A toy robot for children of three and over is built from stud blocks. This brick serves as each of its two legs and as the collar under its windscreen.

Datum: centre of the underside, x along the brick, z up.

- Below: two studs at x = ±8 mm, 10 mm across and 4 mm high, straight over their lower 2.8 mm.
- Above: the next block lands at z = 16 mm and needs two such studs at x = ±8 mm, hollow with an 8 mm bore.
- Neighbouring blocks leave a cell of 32 x 16 mm.
- A child presses it on and pulls it off by hand, many times over.
- A child leaning on the robot can put 70 N down through one brick.
- Edges a child touches must be rounded.
- 300,000 a year.

The hard demand is a grip that survives endless rebuilding yet yields to a child. I mould the brick in ABS as a shell with 1.5 mm walls, 31.8 x 15.8 mm in plan with round ends, so 0.2 mm stays free between neighbours.

At each stud a rib stands in from both long walls, 0.07 mm tight on the diameter. These walls can spring. The round ends and the tube between the studs cannot, so there the stud is only guided, with 0.02 mm play. Above a 0.3 mm lead-in the ribs are straight up to 2.8 mm, to match the stud; from there they take draft.

The walls' section is about 77 x 1.5 = 115 mm², so 70 N gives 0.6 MPa. Strength decides nothing here. The top edge is rounded to 0.6 mm. The outer edge of the underside is in the child's hand whenever the brick is off, and left square it would miss the brief, so I round it to 0.3 mm. That leaves 1.2 mm of the 1.5 mm wall flat underneath, and puts the parting line 0.3 mm up, where the brick is widest. A plain two-part mould makes it, with 0.5° draft on the walls.

The model, in CadQuery:

```python
"""Short brick."""

import math
import cadquery as cq

PITCH = 16
BRICK = 16  # height of a brick
GAP = 0.2  # between neighbouring blocks
CORNER = (PITCH - GAP) / 2
WALL = 1.5
EDGE = 0.6  # radius of touchable edges
FOOT_EDGE = 0.3  # the same round the underside; the mould parts at its top
DRAFT = 0.5
LEAN = math.tan(math.radians(DRAFT))
STUD_D, STUD_H, STUD_BORE, STUD_EDGE = 10, 4, 8, 0.3
TIGHT = 0.07  # interference on a stud's diameter; the moulds hold gripping faces to 0.02
EASE = 0.02  # play on a stud's diameter at the tubes and in a block's round ends, which are too stiff to press
GRIP = (STUD_D - TIGHT) / 2
GUIDE = (STUD_D + EASE) / 2
RIB = 1.1  # ribs, webs and tubes under a block
LEAD_IN = 0.3
LAND, STUD_TAPER = 2.8, 0.05  # so far up, studs and what grips them are straight; then they narrow


def prism(height, inset=0):
    """A block's plan drawn up with draft: its outside or, inset, its room."""
    w, d = (n * PITCH - GAP - 2 * inset for n in (2, 1))
    return cq.Workplane("XY").slot2D(w, d).extrude(height, taper=DRAFT)


def stud():
    return (
        cq.Workplane("XZ")
        .polyline([
            (STUD_BORE / 2 - 2 * STUD_H * LEAN, 0),
            (STUD_D / 2, 0),
            (STUD_D / 2, LAND),
            (STUD_D / 2 - STUD_TAPER, STUD_H),
            (STUD_BORE / 2, STUD_H),
        ])
        .close()
        .revolve(360, (0, 0, 0), (0, 1, 0))
        .faces(">Z")
        .edges(cq.selectors.RadiusNthSelector(1))
        .fillet(STUD_EDGE)
    )


def grip_rib(depth, grip=GRIP):
    """A rib from the wall to a stud at the origin, hollowed to bear on its whole width: a lead-in, a straight land, then draft."""
    hollow = (
        cq.Workplane("YZ")
        .polyline([
            (0, 0),
            (grip + LEAD_IN, 0),
            (grip, LEAD_IN),
            (grip, LAND),
            (grip - (depth - LAND) * LEAN, depth),
            (0, depth),
        ])
        .close()
        .revolve(360, (0, 0, 0), (0, 1, 0))
    )
    return web(grip - GAP, CORNER, 0, depth).cut(hollow)


def grip_tube(outer, inner, depth):
    """A tube that guides studs outside or grips one in its bore, at its stated size halfway up their land."""
    flank = [(-LEAD_IN / 3, 0), *[((z - LAND / 2) * LEAN, z) for z in (LEAD_IN, depth)]]
    return (
        cq.Workplane("XZ")
        .polyline([(outer + r, z) for r, z in flank] + [(inner - r, z) for r, z in reversed(flank)])
        .close()
        .revolve(360, (0, 0, 0), (0, 1, 0))
    )


def web(start, end, low, high):
    """A thin rib along x that thickens upward."""
    growth = 2 * (high - low) * LEAN
    return (
        cq.Workplane("XY", origin=((start + end) / 2, 0, low))
        .rect(end - start, RIB)
        .workplane(offset=high - low)
        .rect(end - start + growth, RIB + growth)
        .loft(ruled=True)
    )


def socketed(room, depth):
    """The room under a block, less what holds a stud at each place: ribs on the walls grip it, and the ribs in round ends and the tubes between the studs guide it."""
    half = PITCH / 2
    for x, end in ((-half, 180), (half, 0)):
        for turn, radius in ((90, GRIP), (270, GRIP), (end, GUIDE)):
            rib = grip_rib(depth, radius).rotate((0, 0, 0), (0, 0, 1), turn)
            room = room.cut(rib.translate((x, 0, 0)))
    tube = grip_tube(half - GUIDE, half - GUIDE - RIB, depth)
    brace = web(half - GUIDE - RIB / 2, CORNER, RIB, depth).rotate((0, 0, 0), (0, 0, 1), 90)
    return room.cut(tube).cut(brace)


def make_short_brick():
    """1 x 2: the legs, and the collar under the windscreen."""
    piece = (
        prism(BRICK)
        .faces(">Z").edges().fillet(EDGE)
        .faces("<Z").edges().fillet(FOOT_EDGE)
    )
    piece = piece.cut(socketed(prism(BRICK - WALL, WALL), BRICK - WALL + 1))
    for x in (-PITCH / 2, PITCH / 2):
        piece = piece.union(stud().translate((x, 0, BRICK)))
    return piece


result = make_short_brick()
```
